- A bearing for the two robots of a die casting machine: five in the ladle's linkage, where pins turn in it, and eight in the die sprayer, where rods slide through it.
- Bore of every housing: 48 mm.
- Pins: 39.95 mm, turned steel, not hardened. Rods: 39.97 mm, hard chromed.
- The narrowest place is the ladle's crank. From the pin's shoulder to its retaining ring there are 26.2 mm, and the housing's bore is 26 mm long.
- Worst load, an estimate to be tested: the sprayer's boom tips on four of them with 2,500 N m, over 0.31 m. That is 2,500 / 0.31 / 2 = 4 kN each, plus 1 kN of weight.
- Motion: pins swing at about 60 degrees a second; rods slide up to 1,200 mm at 800 mm/s.
- Heat from molten aluminium, dust and release agent; greased by hand, as no oil line comes here.
- 390 a year.

Thirteen places can share one bush if it suits the narrowest, so its length is 26 mm, the full width of the crank's housing. The other housings are longer and take one at each end.

CuSn12 suits both kinds of motion. It runs on chromed rods and spares the unhardened pins, and it stands the heat by the ladle, where a plastic liner would be at risk. With 24 mm of bore bearing, the pressure is 5,000 / (40 x 24) = 5.2 N/mm², low for this bronze with a little grease.

It is turned from cast tube, with a wall of 4 mm. The outside is 48.09 mm, so that it holds in the 48 mm housing by its press fit alone. That closes the bore, which is therefore turned to 40.14 mm and ends near 40.05 mm. The play is then about 0.1 mm.

Both mouths of the bore have a 1 mm chamfer, so a long rod finds its way in from either side.

CAD program (CadQuery, mm):

```python
"""Plain bush."""

import cadquery as cq

JOURNAL_D = 40
JOURNAL_BUSH_D = 48
JOURNAL_BUSH_L = 26

bush = (
    cq.Workplane("XY")
    .circle((JOURNAL_BUSH_D + 0.09) / 2)
    .circle((JOURNAL_D + 0.14) / 2)  # the bore closes in as it is pressed
    .extrude(JOURNAL_BUSH_L)
)
bush = bush.edges("%CIRCLE").edges(cq.selectors.RadiusNthSelector(-1)).chamfer(0.5)
# Chamfers both mouths of the bore.
bush = bush.edges("%CIRCLE").edges(cq.selectors.RadiusNthSelector(0)).chamfer(1)

result = bush
```
